This is the suction tip that picks chips from 2.0 x 1.25 mm upward, to 0.4 g, some 800 times an hour. Measure from the end face of its holder, z = 0, with z up.

- Holder: socket 5.7 mm wide and 9 mm deep. The nozzle is held and sealed there by one O-ring, 4 x 1 mm.
- Tip face: z -14. Vacuum of 0.08 MPa comes through the socket.
- Nozzle changer: a pocket 10.4 mm wide whose floor is at z -6 when docked, with a 6.5 mm hole below. A 1.5 mm sheet with a 6.4 mm slot then slides in at about z -3 and keeps the nozzle back as the holder rises.

A spring presses the tip on the part with up to 2.7 N. Chips are abrasive. We need 4,000 a year.

Everything here is round about one axis, so it is turned: shank, groove and neck first, then the tip from a collet on the shank. The steel is stainless 420, hardened, because chips would wear a soft tip face.

The 5.6 mm shank is 8 mm long. Its groove is 4 mm at the bottom, so the O-ring has 0.85 mm of room for 1 mm of cord. That 15 % squeeze both seals and holds. A 9 mm flange meets the holder's end.

Below it, a neck 3 mm long takes the changer's sheet. A 10 mm disc under the neck rests in the pocket and cannot pass the slot.

The bore is 1.8 mm down to z -8 and 0.8 mm for the last 6 mm, which keeps the small drilling short. 0.8 mm leaves 0.2 mm of cover on each side of a 1.25 mm chip. It holds 0.50 mm² x 0.08 MPa = 0.04 N, ten times the weight of 0.4 g. The tip tapers to 1.6 mm.

The part in CadQuery (millimetres):

```python
"""Nozzle."""

import cadquery as cq

TIP_Z = 960
HOLDER_Z = (974, 995)


def span(middle, size):
    return middle - size / 2, middle + size / 2


def turn(profile):
    """Revolves (radius, z) corners about z."""
    return cq.Workplane("XZ").polyline(profile).close().revolve(360, (0, 0), (0, 1))


NOZZLE_RING, NOZZLE_DISC, NOZZLE_TIP = 4.6, (-6, -4), TIP_Z - HOLDER_Z[0]  # from the shoulder that meets the holder


def nozzle(tip):
    """Shank with its seal, shoulder, neck for the changer's shutter, and disc; the tip runs from the bore round to the disc."""
    (low, high), (under, over) = span(NOZZLE_RING, 1.3), NOZZLE_DISC
    return turn([
        *tip,
        (5, under), (5, over), (2.8, over),
        (2.8, -1), (4.5, -1), (4.5, 0), (2.8, 0),
        (2.8, low), (2, low), (2, high), (2.8, high),
        (2.8, 7.6), (2.4, 8), (0.9, 8), (0.9, NOZZLE_TIP + 6),
    ])


result = nozzle([
    (0.4, NOZZLE_TIP + 6), (0.4, NOZZLE_TIP), (0.8, NOZZLE_TIP),
    (0.8, NOZZLE_TIP + 2), (2, NOZZLE_TIP + 6), (2, NOZZLE_DISC[0]),
])
```
